- This part stops a grill's lid at 102° open. Drawn aside by a finger, it lets the lid go on to 178°; on the way back the lid must pass it unaided.
- Datum: x outward from the grill's centreline, y ahead of the hinge axis, z above the deck it slides on; axis at z 19.5. All in mm.
- Lid's nose: x 50.5 to 57, 24 long from the axis. At 102° its face is at y 5.7 and presses forward with about 30 N. The axis can float up 6. Lying flat, the nose's underside is at z 13.7.
- Guides: a wall at y 23.7, a rail 3 high at y 5.4, a peg 7 × 6.4 at x 78.5, y 14.7, and a washer over it at z 6.8. The deck ends at x 84.5.
- Spring: 4.4 across, 14 long as fitted, against the peg's inner side; 2.6 N, and 4.7 N after 6 of travel.
- Yearly: 100,000.

The job is a bolt that blocks in one direction and yields in the other. I mould it in bakelite, which stays hard next to the hot lid, by compression with the parting under the bolt.

The bolt is 6.5 mm high and its tip lies at x 52.5, so 4.5 mm of the nose's width lands on it. Its body fills the space up to the front wall, which takes the lid's 30 N straight through it. A slot 13 mm long round the 7 mm peg gives 6 mm of travel and both stops; drawn back, the tip is at 58.5, clear of the nose. The spring lies in a pocket in line with the slot.

For the return, the front of the tip is cut to an 18 degree ramp that faces forward and upward. A horn carries the ramp up to z 13, just under the flat lid's nose, so the nose meets it early. At the outer end a trigger hangs 13 mm down past the deck's edge for the finger.

The part in FreeCAD (millimetres):

```python
"""Lid release. Stops the lid however high it floats. Drawn aside by its trigger, it lets the lid lie flat; coming back, the nose pushes it aside.

Drawn where it sits in the grill: x here is minus the brief's x, y is 141 minus the brief's y, and z is the brief's z plus 54.5.
"""

import FreeCAD as App
import Part
from FreeCAD import Vector
from math import cos, radians, sin, tan

DRAFT = 2
RIM_Z = 74
DECK_Z = 54.5
HINGE_Y = 141
STOP_GAP, STOP_DRAFT = 6, 1  # the nose's face lies STOP_GAP off the axis
STOP_Y = HINGE_Y - STOP_GAP / cos(radians(STOP_DRAFT)) + (RIM_Z - DECK_Z) * tan(radians(STOP_DRAFT))
BOLT_TIP = 52.5
BOLT_END = 89
BOLT_FRONT = 117.3
BOLT_H = 6.5
RELEASE = 6
BOLT_LAND, BOLT_RAMP, RAMP_RISE = 2, 18, 50  # the ramp faces forward and upward, where the nose comes from
HORN_X, HORN_H, HORN_END, HORN_FOOT = 61, 6.5, 122, 127  # carries the ramp up to just under the flat lid's nose
BOLT_Y = (BOLT_FRONT + STOP_Y) / 2
TRIGGER_T = 4
TRIGGER_H = 13
PEG_X = 78.5
PEG_L = 7
PEG_W = 6.4
SPRING_D = 4.4
SPRING_L = 14
SPRING_X, SPRING_Z = PEG_X - PEG_L / 2, DECK_Z + SPRING_D / 2 + 0.1

ORIGIN, X_AXIS, Z_AXIS = Vector(0, 0, 0), Vector(1, 0, 0), Vector(0, 0, 1)


def slope(angle):
    return tan(radians(angle))


def frustum(w, l, top_w, top_l, h):
    """A w x l base at z = 0, centred, that rises to top_w x top_l."""
    wedge = Part.makeWedge(-w / 2, 0, -l / 2, -top_l / 2, -top_w / 2, w / 2, h, l / 2, top_l / 2, top_w / 2)
    return wedge.rotated(ORIGIN, X_AXIS, 90)


def block(w, l, z0, z1, r=0, at=(0, 0), draft=DRAFT):
    """A w x l block at z0 that narrows by its draft toward z1."""
    h = abs(z1 - z0)
    inset = h * slope(draft)
    if r:
        x, y = w / 2 - r, l / 2 - r
        parts = [frustum(2 * x, l, 2 * x, l - 2 * inset, h)]
        for i, (cx, cy) in enumerate([(x, y), (-x, y), (-x, -y), (x, -y)]):
            corner = Part.makeCone(r, r - inset, h, ORIGIN, Z_AXIS, 90)
            parts.append(corner.rotated(ORIGIN, Z_AXIS, 90 * i).translated(Vector(cx, cy, 0)))
        solid = frustum(w, 2 * y, w - 2 * inset, 2 * y, h).multiFuse(parts).removeSplitter()
    else:
        solid = frustum(w, l, w - 2 * inset, l - 2 * inset, h)
    if z1 < z0:
        solid = solid.rotated(ORIGIN, X_AXIS, 180)
    return solid.translated(Vector(*at, z0))


def span(x0, x1, y0, y1, z0, z1, r=0, draft=DRAFT):
    return block(x1 - x0, y1 - y0, z0, z1, r, ((x0 + x1) / 2, (y0 + y1) / 2), draft)


def bolt_rooms():
    """The slot round the frame's peg, whose ends stop the bolt, and the spring's pocket."""
    w, pocket = PEG_W / 2 + 0.2, SPRING_D / 2 + 0.3
    slot = span(-SPRING_X - PEG_L, RELEASE - SPRING_X, BOLT_Y - w, BOLT_Y + w, DECK_Z, DECK_Z + BOLT_H, 0.8, STOP_DRAFT)
    return slot.fuse(span(-SPRING_X, SPRING_L - SPRING_X, BOLT_Y - pocket, BOLT_Y + pocket, DECK_Z, SPRING_Z + pocket, draft=STOP_DRAFT))


top = DECK_Z + BOLT_H
profile = [(BOLT_FRONT, top), (HORN_FOOT, top), (HORN_END, top + HORN_H), (BOLT_FRONT, top + HORN_H), (BOLT_FRONT, top)]
horn = (
    Part.Face(Part.makePolygon([Vector(-BOLT_END, y, z) for y, z in profile]))
    .extrude(Vector(BOLT_END, 0, 0))
    .common(span(-HORN_X, -BOLT_TIP, BOLT_FRONT, STOP_Y, DECK_Z, top + HORN_H, draft=STOP_DRAFT))
)
facing = Vector(1, -slope(BOLT_RAMP) * cos(radians(RAMP_RISE)), slope(BOLT_RAMP) * sin(radians(RAMP_RISE)))
ramp = Part.makeBox(100, 100, 50, Vector(-50, -50, 0))
ramp.Placement = App.Placement(Vector(-BOLT_TIP, STOP_Y - BOLT_LAND, top), App.Rotation(Z_AXIS, facing))
bolt = (
    span(-BOLT_END, -BOLT_TIP, BOLT_FRONT, STOP_Y, DECK_Z, top, draft=STOP_DRAFT)
    .fuse(horn)
    .removeSplitter()
    .cut(ramp)
    .fuse(span(-BOLT_END, TRIGGER_T - BOLT_END, BOLT_FRONT, STOP_Y, DECK_Z, DECK_Z - TRIGGER_H, 1.5))
    .cut(bolt_rooms())
    .removeSplitter()
)

result = bolt
Part.show(result)
```
